- Job: upper front cover of a toy robot's body. With a back panel it holds both arms and the neck.
- Coordinates in mm from the axle centre: x across, y rearward, z up.
- Back panel: meets at y = 0; screws come from behind at (±19.3, −15, 60.5).
- Neck: leans 5° forward. Its cap sits on the panels' rim, in a plane through (0, 0, 85.5) that falls 5° to the front. Two lugs with the same lean, 1.8 thick, are centred on y = 0 at their screws, (±10.8, 77.8) in x and z. A cable runs down the centreline.
- Arms: pivots through (±28, 0, 67), rising outward at 32°. Each peg has a 5.5 neck, 2.5 to 4.6 inboard, with a 1.5 rubber ring, then a 10 mm flange. A stop lug, 9 long and 6.5 wide, swings 30° to each side of straight forward.
- Power button: oval, 16.5 × 14.1, at z = 63.7, flange at y = −24.5. Its switch board screws on at (±12.4, −17.5, 63.7).
- Lower shell's tab: screws at (±8, −39, 5).
- Screws: all 2.2 mm tapping.
- Tests: 70 N along an arm's pivot, 0.45 N m about it; 70 N on the head, up along the neck.
- 100,000 a year, always in view.

The arms' pivots lie on the joint with the back panel, so each shoulder seat can be split there. Each panel carries half a seat, and the mould needs no slides. I choose ABS, injection moulded and drawn forward, with a 1.5 mm wall.

Each seat is a 1.6 mm web with a 7.9 mm bore. That leaves 1.2 mm for the 1.5 mm ring, which is squeezed by 20% and gives the arm its friction. The 10 mm flange cannot pass the bore, so it holds the 70 N pull.

Two cheeks, 1.3 mm thick, tie the web to the wall and stop the lug. At the end of its swing the lug's corner has a lever of 6.2 mm, so 0.45 N m is 73 N on a cheek. A 1 mm deck joins both seats, and a 12 mm hole in it passes the cable.

The button runs in a sleeve with about 0.25 mm of play a side. Bosses of 4.6 mm take all screws from behind, so none shows on the chest. Two of the screws pass through the neck's lugs, so 70 N on the head is 35 N on each. On a 1.8 mm lug a 2.2 mm screw then bears with 9 N/mm², which ABS stands easily.

With their draft, the shoulder webs grow to about 2 mm at the foot, the bosses' walls and the cheeks to 1.7 mm and the deck to 1.4 mm, on a 1.5 mm wall, where about 0.9 mm is the usual limit behind a face in view. On a plain wall they would leave sink marks on the chest. So a groove 0.5 mm deep and about 1 mm wide runs in the inside of the wall round each boss's foot and along the feet of webs, cheeks and deck, and the screw holes run down to about the wall. At the tab's bosses the largest ball that fits into the foot thus shrinks from 2.2 mm to 1.9 mm; a 0.9 mm rib on a plain wall has 1.6 mm. The webs gain least, since they are 2 mm thick themselves.

Faint sinks therefore remain over bosses and webs, and the face gets a fine spark-eroded texture to hide them. At about Ra 1.6 µm it needs 1° of draft in ABS, and the sides have 1.5° at the joint. The back panel's designer is asked for the same texture, as the two faces meet.

The grooves leave 1 mm of wall. The heaviest load there, 73 N on a cheek, spreads over some 20 mm of foot, which makes about 4 N/mm².

The model, in build123d:

```python
"""Chest panel."""

import math
from functools import cache
from build123d import *

WALL = 1.5
DRAFT = 0.6
SEAM_GAP = 0.2
GROOVE, GROOVE_W = 0.5, 1.2  # depth and width of the grooves that keep thick feet from sinking the face
PILOT = 1.8
BOSS_D = 4.6
BODY_END = 53
EGG_BELT, EGG_TOP, EGG_BOTTOM = 21.5, 97.5, -25
EGG_HALF, EGG_FRONT = 53, 54.5
EGG_BACK = 51
EGG_SIDE_TAPER, EGG_DEPTH_TAPER = 0.25, 0.37
SPOOL_WAIST, SPOOL_END, BLEND = 20.5, 34.7, 3
BODY_SECTIONS = [(0, 0), (2, 1.5), (4, 3), (6.5, 4.4), (9, 5.7), (12, 6.8), (15, 7.7), (18, 8.5), (21, 9.2), (24, 9.8), (27, 10.4),
                 (30, 10.8), (33, 11), (36, 11), (39, 10.5), (42, 9.5), (45, 8), (48, 6), (51, 3.7), (53.5, 1.7), (56, 0)]
FRONT_SEAM = [(0, -2.3), (12, -1.4), (22, 1.7), (28, 5.3), (33, 11), (39, 19.8), (44, 27.5), (52, 35.5), (61, 41), (75, 46), (90, 49), (100, 50.6)]
BACK_SEAM = [(80, 47.3), (90, 49), (105, 51.3), (125, 53.5), (150, 54.8), (180, 55.2)]
PANEL_SCREWS = [(s * 19.3, -15, 60.5) for s in (-1, 1)]
TAB_SCREW_X = 8
CHEST_TAB_Y, CHEST_TAB_Z = -39, 5
BUTTON_Z = 63.7
BUTTON_W = 16.5
BUTTON_H = 14.1
BUTTON_SEAT = -24.5
SWITCH_BOARD_Y, SWITCH_SCREW_X = -17.5, 12.4
SHOULDER_X, SHOULDER_Z, SHOULDER_TILT = 28, 67, 32  # on the panels' parting, so that these need no slides
PEG_D = 10
PEG_GROOVE = (-4.6, -2.5)
SEAT_D = 7.9
LUG_R = 9
LUG_W = 6.5
ARM_SWING = 30
CHEEK = 1.3
DECK_Z, DECK_HALF, DECK_HOLE = 73.4, 22.5, 12
LUG_CORNER = Vector(LUG_R, LUG_W / 2).rotate(Axis.Z, ARM_SWING)
NECK_Z, NOD = 85.5, 5
COLLAR_X, COLLAR_Z, COLLAR_LUG_W, COLLAR_LUG_T = 10.8, 77.8, 7.4, 1.8  # two screws clamp the neck's lugs between chest and back
COLLAR_SCREWS = [(s * COLLAR_X, COLLAR_LUG_T / 2, COLLAR_Z) for s in (-1, 1)]
NECK = Location((0, 0, NECK_Z), (NOD, 0, 0))
SHOULDER = {s: Location(Plane((s * SHOULDER_X, 0, SHOULDER_Z), (0, s, 0), Vector(s, 0, 0).rotate(Axis.Y, -s * SHOULDER_TILT))) for s in (1, -1)}
X, Y, Z = Vector(1, 0, 0), Vector(0, 1, 0), Vector(0, 0, 1)


def slope(degrees):
    return math.tan(math.radians(degrees))


def pin(start, way, length, d, draft=DRAFT):
    """A round feature, d across at its start, that widens by its draft."""
    plane = Plane(Vector(start), z_dir=way)
    return Solid.make_cone(d / 2, d / 2 + length * slope(draft), length, plane) if draft else Solid.make_cylinder(d / 2, length, plane)


def blade(start, way, length, across, w, h, draft=DRAFT):
    """A rib or block, w (along across) by h at its start, that widens by its draft."""
    grow = 2 * length * slope(draft)
    root = Plane(Vector(start) + way * length, across, -way)
    return Solid.extrude_taper(Face.make_rect(w + grow, h + grow, root), -way * length, draft)


def outline(points, radius=0):
    face = Face(Wire.make_polygon(points))
    face = face if face.normal_at().Z > 0 else Face(Wire.make_polygon(points[::-1]))
    return face.fillet_2d(radius, face.vertices()) if radius else face


def facing_front(y):
    """x across, y up, and z toward the front."""
    return Plane((0, y, 0), X, -Y)


def inside(skin, features):
    """Bosses and ribs, ended within the wall."""
    return [solid for feature in features for solid in (feature & skin).solids()]


def pilot(at, way, depth):
    return pin(Vector(at) - way, way, depth + 1, PILOT, -DRAFT)


def torso(x, y, z, side):
    """Distance outside the egg and the spool, blended; side is -1 in front of the parting and 1 behind it."""
    up = z - EGG_BELT
    full = 2 + 0.8 * ((EGG_TOP - z) / (EGG_TOP - EGG_BOTTOM)) ** 2 + 0.4 * (side > 0)
    half, deep = EGG_HALF - EGG_SIDE_TAPER * up, (EGG_BACK if side > 0 else EGG_FRONT) - EGG_DEPTH_TAPER * up
    across = (abs(x / half) ** full + abs(y / deep) ** full) ** (1 / full)
    egg = 40 * (math.hypot(across, up / ((EGG_TOP if up > 0 else EGG_BOTTOM) - EGG_BELT)) - 1)
    spool = math.hypot(y, z) - SPOOL_WAIST - (SPOOL_END - SPOOL_WAIST) * abs(x / BODY_END) ** 1.8
    blend = BLEND / (1 + (x / 48) ** 8)
    return min(egg, spool) - blend * math.log1p(math.exp(-abs(egg - spool) / blend)) + slope(1.5) * side * y


def on_torso(start, way, side, under=0):
    """Where a line from inside meets the skin, or the surface that lies so far under it."""
    start, way, near, far = tuple(start), tuple(way), 0, 90
    for _ in range(22):
        reach = (near + far) / 2
        p = out = [s + reach * w for s, w in zip(start, way)]
        if under:
            normal = [torso(*(c + 0.01 * (i == k) for k, c in enumerate(p)), side) - torso(*p, side) for i in range(3)]
            out = [c + under * n / math.hypot(*normal) for c, n in zip(p, normal)]
        near, far = (reach, far) if torso(*out, side) < 0 else (near, reach)
    return Vector(p)


def to_wall(x, y, z, side):
    """How deep a hole may go from there, and leave most of the wall."""
    return abs(on_torso((x, 0, z), Y * side, side, WALL + 0.5).Y - y)


def torso_section(foot, fan, side, under):
    up = Z.rotate(Axis.Y, fan)
    low, high = (on_torso((foot, -2 * side, 0), up * k, side) for k in (-1, 1))
    start = (low + high) / 2
    tall = (high - low).length / 2 / abs(on_torso(start, Y * side, side).Y)
    turns = [k * math.pi / 24 for k in range(25)]
    return [on_torso(start, (up * tall * math.cos(t) + Y * side * math.sin(t)).normalized(), side, under) for t in turns]


@cache
def torso_half(side, under=0):
    """The front or rear half of the body as a solid. One that lies under the skin runs past the parting."""
    rows = [torso_section(*section, side, under) for section in BODY_SECTIONS]
    rows = [[Vector(-p.X, p.Y, p.Z) for p in row] for row in rows[:0:-1]] + rows
    skin = Solid.make_loft([Wire([Edge.make_spline(row, parameters=list(range(len(row)))), Edge.make_line(row[-1], row[0])]) for row in rows])
    end, past, tip = BODY_END - under, -side * 1.8 * bool(under), BODY_END - under - 70 * slope(1)
    between_wheels = outline([(-end, past), (end, past), (tip, 70 * side), (-tip, 70 * side)]).moved(Pos(0, 0, -50))
    return (skin & Solid.extrude(between_wheels, Z * 160)).solid()


@cache
def torso_room(side):
    """What bosses and ribs may fill: up to the middle of the wall, and not past the parting."""
    return torso_half(side, WALL / 2).split(Plane.XZ, Keep.TOP if side < 0 else Keep.BOTTOM)


@cache
def above_seam(side, lift):
    rows = [(-a, z) for a, z in FRONT_SEAM[:0:-1]] + FRONT_SEAM if side < 0 else BACK_SEAM + [(360 - a, z) for a, z in BACK_SEAM[-2::-1]]
    rails = [Edge.make_spline([(-Y * r).rotate(Axis.Z, a) + Z * (z + lift + (50 - r) * slope(1)) for a, z in rows], parameters=[a for a, _ in rows]) for r in (6, 75)]
    return Solid.extrude(Face.make_surface_from_curves(*rails), Z * 120)


@cache
def torso_wall(side):
    """A half shell of even wall, open for the neck."""
    return (torso_half(side) - torso_half(side, WALL)).split(Plane(NECK), Keep.BOTTOM)


def shoulder_seat(side, s, grow=0, draft=DRAFT):
    """Half of the web that a shoulder's ring runs in. Two cheeks tie it to the wall, and stop the arm's lug"""
    low, high = PEG_GROOVE
    way, room, tall = X * s * side, 2 * (LUG_CORNER.Y + LUG_CORNER.X * slope(DRAFT) + 0.03), 14
    foot, floor = low + 0.25 - grow, high - 0.25 + grow
    seat = blade((0, 0, foot + tall / 2), way, 30, Y, room + 2 * (CHEEK + grow), tall, draft) - blade((0, 0, floor + tall / 2), way, 30, Y, room - 2 * grow, tall, -draft)
    bores = [pin((0, 0, low - 1), Z, 4, SEAT_D, 0), pin((0, 0, high), Z, 12, PEG_D + 0.3, 0)]
    return SHOULDER[s] * seat, [SHOULDER[s] * bore for bore in bores]


def shoulder_deck(side):
    """Half of the deck that ties the two shoulder seats together. The head's lead passes through its middle"""
    return blade((0, 0, DECK_Z), Y * side, 30, X, 2 * DECK_HALF, 1, 0.5) - pin((0, 0, DECK_Z - 2), Z, 4, DECK_HOLE, 0)


def neck_lug(s, width=COLLAR_LUG_W):
    """One of the two lugs that hang from the neck, in the neck's frame"""
    eye = (NECK.inverse() * Pos(s * COLLAR_X, 0, COLLAR_Z)).position
    return blade(eye - Z * 3.2, Z, 18, X, width, COLLAR_LUG_T, 0.5)


def collar_posts(side, d, tie):
    """The bosses or wells that close on the neck's lugs, each tied to the deck"""
    posts = {s: pin((s * COLLAR_X, 0, COLLAR_Z), Y * side, 30, d) + blade((s * COLLAR_X, 0, DECK_Z + 1.3), Y * side, 30, X, tie, 2.6, 0.5) for s in (-1, 1)}
    return [post - NECK * neck_lug(s, 2 * COLLAR_X) for s, post in posts.items()]


def button_shape(grow, y):
    with BuildSketch(facing_front(y)) as sketch:
        with Locations((0, BUTTON_Z)):
            Ellipse(BUTTON_W / 2 + grow, BUTTON_H / 2 + grow)
    return sketch.sketch.face()


def button_barrel(grow, y, length, draft=1.5):
    """From y to the front, narrowing by its draft."""
    return Solid.make_loft([button_shape(grow, y).outer_wire(), button_shape(grow - length * slope(draft), y - length).outer_wire()], ruled=True)


seats = [shoulder_seat(-1, s) for s in (-1, 1)]
bosses = PANEL_SCREWS + [(s * TAB_SCREW_X, CHEST_TAB_Y, CHEST_TAB_Z) for s in (-1, 1)] + [(s * SWITCH_SCREW_X, SWITCH_BOARD_Y, BUTTON_Z) for s in (-1, 1)]
sleeve = button_barrel(1.3, BUTTON_SEAT, 15, -1.5)
# Grooves round the feet of bosses, deck, webs and cheeks. They narrow toward the front, so that the core draws
grooves = [pin(at, -Y, 30, BOSS_D + 2 * GROOVE_W, -DRAFT) for at in bosses + COLLAR_SCREWS]
grooves += [blade((0, 0, DECK_Z), -Y, 30, X, 2 * DECK_HALF, 1 + 2 * GROOVE_W, -DRAFT)] + [shoulder_seat(-1, s, GROOVE_W, -DRAFT)[0] for s in (-1, 1)]
with BuildPart() as panel:
    add(torso_wall(-1) & above_seam(-1, SEAM_GAP / 2))  # its outside is textured, about Ra 1.6
    add(inside(torso_half(-1, WALL - GROOVE), grooves), mode=Mode.SUBTRACT)
    add(inside(torso_room(-1), [pin(at, -Y, 25, BOSS_D) for at in bosses] + [sleeve, shoulder_deck(-1)] + collar_posts(-1, BOSS_D, 1) + [web for web, _ in seats]))
    add([pilot(at, -Y, to_wall(*at, -1) + GROOVE) for at in bosses + COLLAR_SCREWS] + [bore for _, bores in seats for bore in bores], mode=Mode.SUBTRACT)
    add(button_barrel(0.27, BUTTON_SEAT + 1, 16), mode=Mode.SUBTRACT)

result = panel.part
```
